A model-aircraft servo needs its name and type shown on top, where a user can read them with the servo installed. The flat area left for this on the nylon cover is 11.2 mm wide and 6.2 mm long, bounded by rounded edges on three sides and a raised lobe on the fourth. The marking must stay on through handling, damp mornings and traces of gear grease, and 100,000 are needed a year.

Printed polyester film with adhesive on its back suits a flat, lightly handled face: it doesn't swell in damp air and grease doesn't attack it. It also lets one cover mould serve servos with different markings.

The label is 9.5 x 5.4 mm. That leaves 0.8 mm at each side and 0.8 mm in all along the length, so a label placed by hand stays off the rounded edges, where it would start to lift. Its corners have a 0.2 mm radius, since a sharp corner peels first. The film is 0.1 mm thick. A milled flexible die cuts the simple outline from printed roll stock.

CAD program (CadQuery, mm):

```python
"""Label."""

import cadquery as cq

LABEL_W = 9.5
LABEL_L = 5.4
LABEL_T = 0.1
LABEL_R = 0.2

result = (
    cq.Workplane("XY")
    .rect(LABEL_W, LABEL_L)
    .extrude(LABEL_T)
    .edges("|Z")
    .fillet(LABEL_R)
)
```
